- Brings 100 A from a fuse cutout's lower contact to the outgoing conductor.
- Datum: the axis of an upright M10 bolt, at the underside of a level copper strap. The strap is 28 mm wide and ends 12 mm behind the bolt.
- The bolt comes from below. Its hexagon head is 16 mm across flats and 6.4 mm high, and needs room for a socket.
- The conductor is held behind and below, on a level M10 carriage bolt with a 10 mm square neck, put in from the front.
- A clamp plate, 26 mm high, lies on the rear face around that bolt. Its lips, 34 mm apart inside, reach forward past the edges.
- The conductor may pull 150 N to the rear.
- 3,000 a year, for rain and sun at -30 to +40 C.

The strap lies level and the conductor wants an upright face, so the part is an L. It is laser-cut from 4 mm hard-rolled copper and bent once with a 4 mm inside radius.

The 28 mm width matches the strap and leaves 3 mm to each lip of the clamp plate. At either bolt hole 17 x 4 = 68 mm² remains, or 1.5 A/mm² at 100 A.

The upright leg stands 23 mm behind the lap bolt. The hexagon's corners reach 9 mm, so about 14 mm is free for a socket. The conductor's bolt is 31 mm below the strap. The clamp plate then starts at 18 mm, on flat metal, as the bend ends at 8. An 11 mm square hole keeps this bolt from turning.

A 150 N pull to the rear acts 29 mm below the middle of the lap. Across the lap hole that gives 150 x 29 / (17 x 4² / 6) = 96 MPa, under half the yield of hard-rolled copper.

CAD program (FreeCAD, mm):

```python
"""Lower terminal.

The origin lies 9 mm in front of the lap bolt's axis and 38 mm above the strap's underside; +x is forward, +z up.
"""

import math

import FreeCAD as App
import Part
from FreeCAD import Vector

M10_HOLE = 11
SQUARE_HOLE = 11
BAR_T = 4
BAR_W = 28
BAR_END = 14
LOWER_BOLT_Z = -69
LOWER_BAR_X = -36
LAP_X = -9
LAP_Z = -38
LAP_END = 12


def bent(points, thickness, radius):
    """Section of a bent strip; the metal lies left of the line."""
    # One square bend to the left
    start, corner, end = points
    u = (corner - start).normalize()
    v = (end - corner).normalize()
    centre = corner + (v - u) * radius
    middle = (u - v) * math.sqrt(0.5)
    inner = radius - thickness

    a, b = centre - v * radius, centre + u * radius
    c, d = centre + u * inner, centre - v * inner
    end_in, start_in = end - u * thickness, start + v * thickness
    edges = [
        Part.LineSegment(start, a).toShape(),
        Part.Arc(a, centre + middle * radius, b).toShape(),
        Part.LineSegment(b, end).toShape(),
        Part.LineSegment(end, end_in).toShape(),
        Part.LineSegment(end_in, c).toShape(),
        Part.Arc(c, centre + middle * inner, d).toShape(),
        Part.LineSegment(d, start_in).toShape(),
        Part.LineSegment(start_in, start).toShape(),
    ]
    return Part.Face(Part.Wire(edges))


line = [
    Vector(LAP_X + LAP_END, -BAR_W / 2, LAP_Z),
    Vector(LOWER_BAR_X, -BAR_W / 2, LAP_Z),
    Vector(LOWER_BAR_X, -BAR_W / 2, LOWER_BOLT_Z - BAR_END),
]
part = bent(line, BAR_T, 2 * BAR_T).extrude(Vector(0, BAR_W, 0))

# Lower corners of the bar
corners = [
    e for e in part.Edges
    if abs(e.CenterOfMass.z - (LOWER_BOLT_Z - BAR_END)) < 0.01
    and abs(abs(e.CenterOfMass.y) - BAR_W / 2) < 0.01
]
part = part.makeFillet(3, corners)

hole = Part.makeCylinder(M10_HOLE / 2, BAR_T, Vector(LAP_X, 0, LAP_Z - BAR_T))

square = Part.makeBox(
    BAR_T, SQUARE_HOLE, SQUARE_HOLE,
    Vector(LOWER_BAR_X, -SQUARE_HOLE / 2, LOWER_BOLT_Z - SQUARE_HOLE / 2),
)
square = square.makeFillet(1, [e for e in square.Edges if e.BoundBox.XLength > BAR_T / 2])

result = part.cut(hole).cut(square)
Part.show(result)
```
